In a water dispenser's R134a cooling loop, this part takes at least 51 W out of the water in a stainless tank 150 mm across. With the datum at the centre of the tank's underside (y to the rear, z up), only the water up to z 75 is to be chilled; a foam jacket with a 175 mm bore, centred at y 6, encloses the tank and has a floor 10 mm thick at z 0; the capillary, in a 4.5 mm sleeve that goes 10 mm into the tube, arrives from below at x 78, y 30, z −73, and a suction line of 6.2 mm bore starts at x 40, y 78, z −73. The joints to both are brazed by torch, standstill pressure is about 1 MPa, and 60,000 are needed a year.

A coil soldered round the outside chills the tank without putting a joint in the drinking water. Copper conducts well, bends easily and takes both solder and brazing.

The tube is 6 mm with a 0.7 mm wall; 1 MPa × 4.6 / 1.4 is only 3 MPa. It is wound to touch the tank, with 5.75 turns at a 9 mm pitch. The turns reach from z 15 to z 73, so they stay beside the water that is to be chilled. The coil has 2.8 m of tube and 0.04 m² of inner surface, which makes 51 W a light 1.3 kW/m².

Both tails leave the coil straight along the tank's tangent, turn down on an 18 mm radius, three tube diameters, and pass through the jacket's floor. This puts the torch more than 60 mm below the foam. Copper still carries heat up to it, and polystyrene foam softens near 100 °C, so a wet cloth goes round each tail just under the foam while its joint is brazed. The outlet tail runs to z −83, so it laps 10 mm inside the suction line.

CAD program (CadQuery, mm):

```python
"""Evaporator. The origin is on the tank's axis, 18 mm above the tank's underside."""

import math

import cadquery as cq

TANK_Y = 140
COLD_Z = 735
COIL_D, COIL_R, COIL_PITCH, COIL_TURNS, COIL_BEND, COIL_Z = 6, 78.05, 9, 5.75, 18, COLD_Z + 18
COIL_IN, COIL_OUT, TAIL_Z, LAP = (COIL_R, 170), (40, TANK_Y + COIL_R), 662, 10


def piped(start, path, d, bore):
    """A tube along this path, its section drawn on the start workplane."""
    return start.circle(d / 2).circle(bore / 2).sweep(path)


top, reach, out = COIL_PITCH * COIL_TURNS, COIL_IN[1] - TANK_Y, COIL_OUT[0]

inlet_path = (
    cq.Workplane("YZ", origin=(COIL_R, 0, 0))
    .moveTo(reach, TAIL_Z - COIL_Z)
    .lineTo(reach, -COIL_BEND)
    .tangentArcPoint((reach - COIL_BEND, 0), relative=False)
    .lineTo(-0.2, 0)
)
inlet = piped(
    cq.Workplane("XY", origin=(COIL_R, reach, TAIL_Z - COIL_Z)), inlet_path, COIL_D, COIL_D - 1.4
)

outlet_path = (
    cq.Workplane("XZ", origin=(0, COIL_R, 0))
    .moveTo(-0.2, top)
    .lineTo(out - COIL_BEND, top)
    .tangentArcPoint((out, top - COIL_BEND), relative=False)
    .lineTo(out, TAIL_Z - LAP - COIL_Z)
)
outlet = piped(cq.Workplane("YZ", origin=(-0.2, COIL_R, top)), outlet_path, COIL_D, COIL_D - 1.4)

turns = cq.Wire.makeHelix(COIL_PITCH, top, COIL_R, lefthand=True)
helix_start = cq.Plane(
    origin=(COIL_R, 0, 0), xDir=(1, 0, 0), normal=(0, -2 * math.pi * COIL_R, COIL_PITCH)
)
coil = (
    cq.Workplane(helix_start)
    .circle(COIL_D / 2 - 0.02)
    .circle(COIL_D / 2 - 0.68)
    .sweep(turns, isFrenet=True)
)

result = inlet.union(outlet).union(coil)
```
